A delivery robot's battery slides out through its stern, and we need the lid that closes this opening flush and keeps the 1.9 kg pack from sliding back; ten a year. Measured from the centre of the recess and inward from the flat stern face, the recess is 156 x 84 mm with 4 mm corners and 8 mm deep, and the stern curves inward by about 5 mm at its lower edge. Its floor has an opening 116 mm wide, from 36.5 mm below centre to 36 above, and M4 threads at 68 mm to each side, 22 below and 24 above. The pack's end lies 90 mm in, centred 4.5 mm below, and is to be pressed through a 44 x 50 x 5 mm foam pad squeezed by 1.5 mm; its pull tab, 36 mm wide, lies 24 to 27 mm above centre and reaches to 14 mm from the face. Rain and knocks reach the outside.

The lid has to follow a curved stern and reach deep inside, and only ten are needed, so it is sintered in PA12 and painted to match the hull.

It is 155 x 83 mm, which leaves 0.5 mm all round. The rim fills the 8 mm recess where the stern is flat. Inside the opening the lid is hollowed to a 3 mm wall. Four counterbores sink the M4 heads and leave 3 mm under them.

A plunger of 44 x 50 mm reaches to 86.5 mm from the stern face. With the 5 mm pad, that gives the 1.5 mm squeeze on the pack. The plunger is a channel with 3 mm walls, open underneath, so it stays light and the loose powder falls out. Its top lies 20.5 mm above the recess's centre, 3.5 mm under the pull tab, which therefore lies free above it.

The plunger's root follows the stern's curve and ends halfway through the lid's 3 mm wall, 1.5 mm under the skin, so the lid is flush. A flat-ended root that reaches only 0.5 mm into the wall where the stern is flat would come through the skin where it curves inward, as a ridge 44 mm wide, about 3 mm high and up to 0.4 mm proud.

The model, in build123d:

```python
"""Battery hatch. Its outside follows the stern. The plunger, open underneath, presses the battery forward through a foam pad.

The recess's centre lies at x = 0, z = 304, and the flat stern face at y = 294; y runs outward and z up.
"""

from build123d import *

FRAME_LOW = 250
BAR_H = 15
TRAY_T = 2
TRAY_Z = FRAME_LOW + BAR_H
BATTERY = (96, 180, 65)
BATTERY_Y = 114
BATTERY_Z = TRAY_Z + TRAY_T + BATTERY[2] / 2
PAD, PAD_SQUEEZE = (44, 50, 5), 1.5  # between the battery and its hatch
PAD_Y = BATTERY_Y + BATTERY[1] / 2 + PAD[2] - PAD_SQUEEZE
AFT = (0, 1, 0)
WALL = 3
KEEL_X = 92
KEEL_LOW = 238
BUMPER_CROWN = 10
STERN_Y = 294
KEEL = [(-225, 404), (-249, 400), (-257, 396), (-257, 384), (-255, 352), (-243, 315), (-220, 268), (-192, 243), (-150, KEEL_LOW), (-60, KEEL_LOW), (190, KEEL_LOW),
        (285, KEEL_LOW), (STERN_Y, 290), (STERN_Y, 340), (STERN_Y, 372), (STERN_Y, 415), (STERN_Y, 432), (280, 434), (250, 430), (0, 404)]  # bumper, keel and stern panel
HATCH = (-78, 262, 78, 346)
HATCH_WAY = (-58, 267.5, 58, 340)
HATCH_SEAT, HATCH_GAP, HATCH_SCREWS = 286, 0.5, [(side * 68, z) for side in (-1, 1) for z in (282, 328)]
CLEARANCE = {3: 3.4, 4: 4.5, 5: 5.5, 6: 6.6, 8: 9}  # ISO 273, medium


def outline(corners):
    """A flat face through corners (x, y) or (x, y, radius)."""
    with BuildSketch() as sketch:
        with BuildLine():
            Polyline(*[corner[:2] for corner in corners], close=True)
        make_face()
        for x, y, *radius in corners:
            if radius and radius[0]:
                fillet(sketch.vertices().sort_by_distance((x, y, 0))[0], radius[0])
    return sketch.sketch


def window(y0, z0, y1, z1, radius=8):
    return outline([(y0, z0, radius), (y1, z0, radius), (y1, z1, radius), (y0, z1, radius)])


def prism(sketch, plane, start, end):
    """A sketch on a plane, extruded along the plane's normal from start to end."""
    return Solid.extrude((plane.offset(start) * sketch).face(), plane.z_dir * (end - start))


def facing(origin, way):
    """A place whose +Z points the given way."""
    return Plane(origin, z_dir=way).location


def inset(points, distance):
    """A closed, anticlockwise polygon moved inward."""
    moved = []
    for before, point, after in zip(points[-1:] + points, points, points[1:] + points[:1]):
        a, b = (Vector(p[1] - q[1], q[0] - p[0]).normalized() for p, q in ((before, point), (point, after)))
        shift = (a + b) * (distance / (1 + a.dot(b)))
        moved.append((point[0] + shift.X, point[1] + shift.Y))
    return moved


def skin(net, blends):
    """A smooth solid over a control net of closed rings. The creases between its bands are blended; the first and last ring are flat."""
    net = [[Vector(point) for point in ring] for ring in net]
    bands, last, count = [], net[0], len(net[0])
    for below, ring, above, blend in zip(net, net[1:], net[2:], blends[1:]):
        start, end = ([p + (q - p) * min(blend / (q - p).length, 0.42) for p, q in zip(ring, other)] for other in (below, above))
        bands += [[last, start], [start, ring, end]] if blend else [[last, ring]]
        last = end
    bands.append([last, net[-1]])

    def span(ring, k):
        return [(ring[k - 1] + ring[k]) / 2, ring[k], (ring[k] + ring[(k + 1) % count]) / 2]

    patches = [Face.make_bezier_surface([span(ring, k) for ring in band]) for band in bands for k in range(count)]
    caps = [Face(Wire([Edge.make_bezier(*span(ring, k)) for k in range(count)])) for ring in (net[0], net[-1])]
    return Solid(Shell(patches + caps))


def keel_body(depth):
    """Bumper, keel and stern panel: a side profile with rounded edges, crowned across the bow."""
    def ring(x, shrink, crown):
        return [(x, y - (crown if y < -160 else 0), z) for y, z in inset(KEEL, depth + shrink)]

    side = KEEL_X - depth
    half = [(side, 4 - depth / 2, 0), (side - 4 + depth / 2, 0, 0), (side / 2 - 8, 0, BUMPER_CROWN)]
    rings = [ring(-x, *rest) for x, *rest in half] + [ring(x, *rest) for x, *rest in reversed(half)]
    return skin(rings, [0, 3, 30, 30, 3, 0])


def through_stern(corners, start, grown=0):
    """The room behind a window of the stern, from y = start outward."""
    x0, z0, x1, z1 = corners
    return prism(window(x0 - grown, z0 - grown, x1 + grown, z1 + grown, 4 + grown), Plane.XZ, -STERN_Y - 5, -start)


lid, hollow = keel_body(0) & through_stern(HATCH, HATCH_SEAT, -HATCH_GAP), keel_body(WALL) & through_stern(HATCH_WAY, HATCH_SEAT - 1, -2)
# The plunger's root follows the stern's curve, and ends halfway through the lid's wall
plunger = keel_body(WALL / 2) & Pos(0, PAD_Y, BATTERY_Z) * Box(PAD[0], STERN_Y - PAD_Y, PAD[1], align=(Align.CENTER, Align.MIN, Align.CENTER))
with BuildPart() as hatch:
    add(lid)
    add(hollow, mode=Mode.SUBTRACT)
    add(plunger)
    with Locations((0, PAD_Y + WALL, BATTERY_Z - WALL)):
        Box(PAD[0] - 2 * WALL, HATCH_SEAT - PAD_Y - WALL, PAD[1], align=(Align.CENTER, Align.MIN, Align.CENTER), mode=Mode.SUBTRACT)
    with Locations(*[facing((x, STERN_Y, z), AFT) for x, z in HATCH_SCREWS]):
        CounterBoreHole(CLEARANCE[4] / 2, 4.5, STERN_Y - HATCH_SEAT - WALL, 12)

result = hatch.part
```
